Two steel arms of a scissor lift work side by side and need cross members that make them one stiff frame. Each frame has two members of the same design; 48 are wanted a year.

Datum: the arms' centre pin; distances run along the arm.

1. The arms are 180 mm deep, and their inner faces are 560 mm apart. Their end pins are at ±750 mm.
2. The members' axes are at +650 and -430 mm, 35 mm below the arms' axis.
3. A second pair of arms crosses between these. With the lift down, its edge comes to 77 mm from a member's axis, at 18° to the arm. At the +750 mm pins a lug of the table, 20 mm thick, stands 1 mm inside each arm. It is rounded to 50 mm about the pin and widens upward.
4. In a hard stop the frame's two ends are pushed apart sideways, along the pins, with 19 kN in all.
5. Indoors, painted, welded joints allowed.

The side push tries to turn the frame into a parallelogram, so each member is bent at both ends. The one at -430 mm has the longer free arm beyond it. Each arm brings 9.5 kN × (540 + 320) mm = 8.2 kN m into it.

A square hollow section of 80 × 80 × 6 in S355 has a modulus of 38 cm³. The stress is 215 MPa against 355, and the closed shape also resists twist when one arm is loaded more than the other.

Toward the crossing arm the square reaches 48 mm from its axis, which leaves 29 mm of the 77. The lugs are closer: the near wall of the member at +650 mm lies 60 mm from the pin, and 9 mm from a lug with the lift down. A weld of 7 mm leg still leaves 2 mm there.

The tube is sawn square to 560 mm, fits between the arms' faces and is welded all round. The welds close it at both ends, so one wall has a 5 mm vent in its middle.

The part in CadQuery (millimetres):

```python
"""Outer tie, from its own middle: x runs along the tube, parallel to the pins; y runs along the arms, toward their -750 end; z is up."""

import cadquery as cq

ARM_TUBE = (180, 60, 10, 15)  # depth, width, wall, corner radius
ARM_W = ARM_TUBE[1]
OUTER_Y = 310  # 25 between the arms spares a finger
TIE_TUBE = (80, 80, 6, 10)


def box_tube(section, length):
    """Rectangular hollow section along x, its first size along y."""
    width, height, wall, radius = section
    outside = cq.Workplane("YZ").rect(width, height).extrude(length / 2, both=True).edges("|X").fillet(radius)
    inside = (
        cq.Workplane("YZ")
        .rect(width - 2 * wall, height - 2 * wall)
        .extrude(length / 2, both=True)
        .edges("|X")
        .fillet(radius - wall)
    )
    return outside.cut(inside)


VENT_D = 5  # in each tube that its welds close


def vent(section):
    """A hole in the middle of a tube's wall on -y."""
    start = section[0] / 2 - section[2] - 1
    return cq.Workplane("XZ").workplane(offset=start).circle(VENT_D / 2).extrude(section[0] - start)


result = box_tube(TIE_TUBE, 2 * OUTER_Y - ARM_W).cut(vent(TIE_TUBE))
```
